A six-wheeled robot has a narrow central backbone that holds its battery. This part closes the backbone's underside and both sloping ends. Lengths run from the nose skin's inner face, heights from the hull floor's underside.

- Side walls: 3 mm steel plate, inner faces 233.9 mm apart. Each has two notches in its lower edge, 20.2 mm long and 3 mm high, centred at 493 and 993 mm.
- Tail skin's inner face: at 1624 mm. Both end skins start at floor height and go up.
- Underside: no lower than 225 mm below the floor.
- A 3 mm skid plate covers the front. On its outer face the fold is 68 mm down, and it then slopes at 47° to the horizontal. Its M6 screws sit at ±53 mm, 13 mm down, and at ±102 mm, 36 and 180 mm along the slope from the fold.
- Three 30 × 30 × 2 mm steel tubes cross the inside at 682, 832 and 982 mm and carry a 38 kg battery.
- Grounding on a tube: 2.9 kN.
- Water must drain from between the tubes through 12 mm valves.
- 60 a year, outdoors in mud.

The part has to close a long trough, meet two flat walls and survive grounding. One strip of 3 mm S235, laser cut and folded four times, does this without cross seams, and it welds readily to the walls.

The flat bottom lies 220 mm below the floor. Both ends rise at 47°, which lets the skid plate lie flat on the front one. The strip then turns upright and ends 8 mm above the floor's underside, so it laps the nose and tail skins for welding.

Two 20 mm tabs on each long edge reach through the walls' thickness and fix the belly lengthwise before welding.

The cross tubes take the grounding load: 2.9 kN in the middle of 234 mm gives 170 N m, about 94 MPa in a 30 × 2 mm tube with rounded corners (1.81 cm³). Between them the bare plate can dent.

Six 8.7 mm holes take clinch nuts for the skid plate, since there is no reaching behind it later. The tubes part the bottom into four spaces, and each has its own 12 mm drain.

CAD program (FreeCAD, mm):

```python
"""Belly. The brief's lengths start at y = -818.1 and run toward +y; its heights start at z = 392."""

import FreeCAD as App
import Part
from FreeCAD import Vector
from math import radians, tan

SKIN = 1.9
PLATE = 3.04
PLATE_BEND = 4
CLINCH = {3: (4.2, 6.3, 1.5), 4: (5.4, 7.9, 2), 5: (6.4, 8.7, 2), 6: (8.7, 11, 4)}  # self-clinching nuts: hole, body, height
NOSE_Y = -820
TAIL_Y = 808
FLOOR_Z = 392
AXLE_PITCH, MIDDLE_AXLE_Y = 500, -75
AXLES_Y = [MIDDLE_AXLE_Y + k * AXLE_PITCH for k in (-1, 0, 1)]
BAYS_Y = [y + AXLE_PITCH / 2 for y in AXLES_Y]
TUB_X, TUB_Z, TUB_LIP = 120, 172, 8
TUB_INNER_X = TUB_X - PLATE
TAB = 20
BELLY_RIB_PITCH = 150  # three tubes under the battery take a grounding
DRAIN = 12
END_DRAIN_Y = 520
SKID_KNEE = 324
SKID_SLOPE = 47
SKID_SCREW_X, SKID_SCREW_ROWS, SKID_TOP_SCREW = 102, (36, 180), (53, 379)
HATCH_Y = 14
SIDES = (1, -1)


def pair(width, x=0, y=0):
    return [(x + i * width / 2, y) for i in SIDES]


def on(place, points, z=0):
    """Places at these points of another place."""
    return [place * App.Placement(Vector(x, y, z), App.Rotation()) for x, y in points]


def holes(places, diameter, reach=15):
    """Cutters for holes at these places, reach to either side."""
    cutter = Part.makeCylinder(diameter / 2, 2 * reach, Vector(0, 0, -reach))
    return [cutter.transformed(place.toMatrix()) for place in places]


def folded(profile, start, end, thickness, radius):
    """A strip folded along a profile in the YZ plane, from start to end along x. The metal lies left of the profile, and so do the bends."""
    points = [Vector(start, y, z) for y, z in profile]
    ways = [(b - a).normalize() for a, b in zip(points, points[1:])]
    normals = [Vector(1, 0, 0).cross(way) for way in ways]
    outer_radius = radius + thickness

    def surface(depth):
        """The edges of the section at this depth into the metal."""
        edges = []
        last = points[0] + normals[0] * depth
        r = outer_radius - depth
        for k in range(1, len(ways)):
            u, v = normals[k - 1], normals[k]
            back = outer_radius * tan(ways[k - 1].getAngle(ways[k]) / 2)
            centre = points[k] - ways[k - 1] * back + u * outer_radius
            a, b = centre - u * r, centre - v * r
            middle = centre - (u + v).normalize() * r
            edges += [Part.LineSegment(last, a).toShape(), Part.Arc(a, middle, b).toShape()]
            last = b
        edges.append(Part.LineSegment(last, points[-1] + normals[-1] * depth).toShape())
        return edges

    first_end = Part.LineSegment(points[0] + normals[0] * thickness, points[0]).toShape()
    last_end = Part.LineSegment(points[-1], points[-1] + normals[-1] * thickness).toShape()
    section = Part.Wire(surface(0) + [last_end] + surface(thickness)[::-1] + [first_end])
    return Part.Face(section).extrude(Vector(end - start, 0, 0))


FRONT = App.Placement(Vector(0, NOSE_Y, 0), App.Rotation(Vector(1, 0, 0), 90))
SKID_FACE = App.Placement(Vector(0, NOSE_Y + SKIN - PLATE, SKID_KNEE), App.Rotation(Vector(1, 0, 0), 180 - SKID_SLOPE))
SKID_SCREWS = [*on(SKID_FACE, [p for row in SKID_SCREW_ROWS for p in pair(2 * SKID_SCREW_X, y=-row)]),
               *on(FRONT, pair(2 * SKID_TOP_SCREW[0], y=SKID_TOP_SCREW[1]), PLATE - SKIN)]
BELLY_DRAINS = [App.Placement(Vector(0, y, TUB_Z), App.Rotation())
                for s in SIDES for y in (s * END_DRAIN_Y, HATCH_Y + s * BELLY_RIB_PITCH / 2)]


def belly_profile():
    front, back = NOSE_Y + SKIN, TAIL_Y - SKIN
    knee = SKID_KNEE + PLATE * tan(radians(45 - SKID_SLOPE / 2))
    run = (knee - TUB_Z) / tan(radians(SKID_SLOPE))
    return [(front, FLOOR_Z + TUB_LIP), (front, knee), (front + run, TUB_Z), (back - run, TUB_Z), (back, knee), (back, FLOOR_Z + TUB_LIP)]


part = folded(belly_profile(), -TUB_INNER_X, TUB_INNER_X, PLATE, PLATE_BEND)
tabs = [Part.makeBox(2 * TUB_X, TAB, PLATE, Vector(-TUB_X, y - TAB / 2, TUB_Z)) for y in BAYS_Y[:2]]
part = part.multiFuse(tabs).removeSplitter()
part = part.cut(holes(SKID_SCREWS, CLINCH[6][0]) + holes(BELLY_DRAINS, DRAIN))

result = part
Part.show(result)
```
